This plate closes the undriven end of a flail head and carries the rotor's bearing there. Positions are (forward, up) from the rotor's axis, in mm.

- Bearing: four M10 on an 83 mm square, on the outside; journal 30 mm.
- The rotor is one weldment, longer than the head's inside, and must go in from below after the head is welded.
- Skin: its outer corners are at (-204, -156), (-250, 93), (72, 186), (156, 70) and (193, -35); the second is rounded to 43 mm and the third to 63 mm.
- Stone guard: M8 at (32, 122) and (37, 162).
- Skid: M8 at (-77, -130) and (120, -92). Its cheek carries a block, 33 mm wide, that fills the rotor's slot from 18 to 129 mm below the axis.
- Bearing cover: three M6 on a 170 mm circle, one at the top.

There is no room for nuts inside, where the flails pass. If the end flails break off, the bearing sees 2.5 kN turning at 2880 rpm. Stones and wet grass wear the inner face. 300 a year.

Threads in the plate set its thickness, because nuts would stand in the flails' way. In 9.53 mm S235 an M10 bolt gets six turns. The plate is laser cut, and the holes are then drilled and tapped in a jig.

The rotor goes in through an open slot, 34 mm wide, from the axis to the lower edge. It passes the 30 mm journal with 2 mm each side. The bearing's flange bridges the slot's top, and 19.5 mm of metal remains between slot and bolt holes, so the turning 2.5 kN goes into solid plate on both sides. Once the rotor is in, the skid's block fills the slot with 0.5 mm each side and keeps stones from flying out, so the head mustn't run without its skid.

The outline follows the skin and stands a few millimetres outside it, which leaves a ledge for the weld. The lower edge runs parallel to the line of the two skid bolts and 18 mm below them. Most corners are rounded, up to 66 mm at the peak. It is powder coated, with the threads masked.

The part in CadQuery (millimetres):

```python
"""Idle side plate."""

import math
import cadquery as cq

STOUT = 9.53
UCF206 = (108, 83, 80, 14, 31, 40.2, 30, 39.7)
ROTOR = (1262, 230)
SKID_DROP = 149
SKID_SLOPE = 11
SKID_BOLTS = (-100, 100)
SKID_BOLT_H = 36
COVER_PCD = 170
GUARD_FOOT = (1322, 424)
GUARD_LEAN = 8
FOOT_BOLTS = [(-18, -75), (-18, -35)]
ROTOR_SLOT = 34


def polar(length, degrees, start=(0, 0)):
    return (start[0] + length * math.cos(math.radians(degrees)), start[1] + length * math.sin(math.radians(degrees)))


def shifted(start, degrees, along, across):
    """The point so far along a direction, and so far to its left."""
    return polar(across, degrees + 90, polar(along, degrees, start))


def less(a, b):
    return (a[0] - b[0], a[1] - b[1])


def square(side, middle=(0, 0)):
    return [(middle[0] + u * side / 2, middle[1] + v * side / 2) for u in (-1, 1) for v in (-1, 1)]


def outline(corners):
    """A plate through corners; a third number rounds that corner."""
    body = cq.Workplane("YZ").polyline([corner[:2] for corner in corners]).close().extrude(-STOUT)
    for u, v, radius in (corner for corner in corners if len(corner) == 3):
        body = body.edges(cq.selectors.NearestToPointSelector((-STOUT / 2, u, v))).fillet(radius)
    return body


COVER_SCREWS = [polar(COVER_PCD / 2, 90 + 120 * k) for k in range(3)]
SKID_AT = polar(SKID_DROP, SKID_SLOPE - 90, ROTOR)


def from_rotor(points):
    return [(*less(point, ROTOR), *point[2:]) for point in points]


low = SKID_DROP - 18
corners = [shifted(ROTOR, SKID_SLOPE, -175, -low), (*shifted(ROTOR, SKID_SLOPE, 142, -low), 20), (1463, 193, 8), (1425, 303, 12), (1337, 423, 66), (1032, 336, 10), (1009, 303, 10), (1052, 69, 6)]
feet = [shifted(GUARD_FOOT, -GUARD_LEAN, *point) for point in FOOT_BOLTS]
skid = [shifted(SKID_AT, SKID_SLOPE, along, SKID_BOLT_H) for along in SKID_BOLTS]

plate = (
    outline(from_rotor(corners))
    # the rotor goes in from below
    .pushPoints([(0, -SKID_DROP)])
    .slot2D(2 * SKID_DROP + ROTOR_SLOT, ROTOR_SLOT, 90)
    .cutBlind(-STOUT)
    .pushPoints(square(UCF206[1]))
    .circle(10 / 2)
    .cutBlind(-STOUT)
    .pushPoints(from_rotor(feet + skid))
    .circle(8 / 2)
    .cutBlind(-STOUT)
    .pushPoints(COVER_SCREWS)
    .circle(6 / 2)
    .cutBlind(-STOUT)
)

result = plate
```
